- Holds a lead sheet behind two X-ray cameras, and rises with them.
- Datum: centre of the 290 x 180 mm main area of the lift's slide plate; x across, z up.
- The lead is 150 x 730 x 3 mm, 3.7 kg, and centred at (0, -38.3) mm. It must be backed over its whole area.
- Four M8 bolts at x ±130 mm, z -22.5 and 67.5 mm, clamp the cameras' bars to the slide through this part. Spacers, 30 mm wide, lie between it and the bars at x ±130 mm.
- Tips of M5 screws may stand out of the slide at (-70, 22.5) and (-70, 67.5) mm.
- Near the bottom of the lift, fixed plates pass 5 mm behind the mounting face. Near the bottom and near the top, two rubber buffers at x ±22.5 mm pass 2 mm behind it.
- Speed 50 mm/s; dry room. Five a year.

Lead can't carry itself or stand bolt pressure, so it needs a backing that takes the bolts beside it. I combine two rectangles in one sheet: 290 x 180 mm to match the slide, and 150 x 730 mm to match the lead. The bolts at x ±130 mm are then 55 mm outside the lead's edge.

The lead hangs upright, so its 36 N acts along the sheet and hardly bends it. 2 mm of 5052 is enough, and flat sheet keeps the 2 mm before the buffers free.

Four 9 mm holes pass the M8 bolts. Two 6.6 mm holes give the M5 screws' tips room, so they don't press into the lead. The outline and holes are laser-cut, the edges broken, and the lead is glued on.

The model, in CadQuery:

```python
"""Stop carrier. It carries the beam stop behind the cameras, so that the lead rises with the beam.

It is drawn lying flat: y here is the brief's z, and the lead is glued to the face at z = 2, toward the cameras.
"""

import cadquery as cq

G = 45
WIDE = 90
HALF = G / 2
CLEAR = {3: 3.4, 4: 4.5, 5: 5.5, 6: 6.6, 8: 9}  # ISO 273
SHEET = 2
LIFT_CHAIN = (35, 25, 90, 240, 900)
LINK_HOLES = (12.5, 57.5)
LIFT_BEND_Z = 1680
SLIDE_W = 290
GUIDE_POST_X = -70
CAMERA_Z = 770
CROSS_BOLTS = 130
CASE_L = 715
CASE_LOW = 405
TILE = 156.8
TILES = 4
TILE_FIRST = -266
TILE_Y = [TILE_FIRST + k * TILE for k in range(TILES)]
LINE_Y = sum(TILE_Y) / TILES
BEAM_STOP = (150, 730)

CROSS_HOLES = [(s * CROSS_BOLTS, z + G - HALF) for s in (-1, 1) for z in (-G, G)]
LIFT_CHAIN_END = LIFT_BEND_Z - LIFT_CHAIN[4]
LIFT_CHAIN_SCREWS = [(GUIDE_POST_X, LIFT_CHAIN_END + z - CAMERA_Z) for z in LINK_HOLES]
CASE_Z = CASE_LOW + CASE_L / 2
BEAM_STOP_Z = CASE_Z + LINE_Y - CAMERA_Z

stop = cq.Workplane("XY").center(0, BEAM_STOP_Z).rect(*BEAM_STOP).extrude(SHEET)

result = (
    cq.Workplane("XY")
    .rect(SLIDE_W, 2 * WIDE)
    .extrude(SHEET)
    .edges("|Z")
    .fillet(5)
    .union(stop)
    .faces(">Z")
    .workplane(origin=(0, 0, SHEET))
    .pushPoints(CROSS_HOLES)
    .hole(CLEAR[8])
    .pushPoints(LIFT_CHAIN_SCREWS)
    .hole(CLEAR[6])  # room for the screws' tips, under the lead
)
```
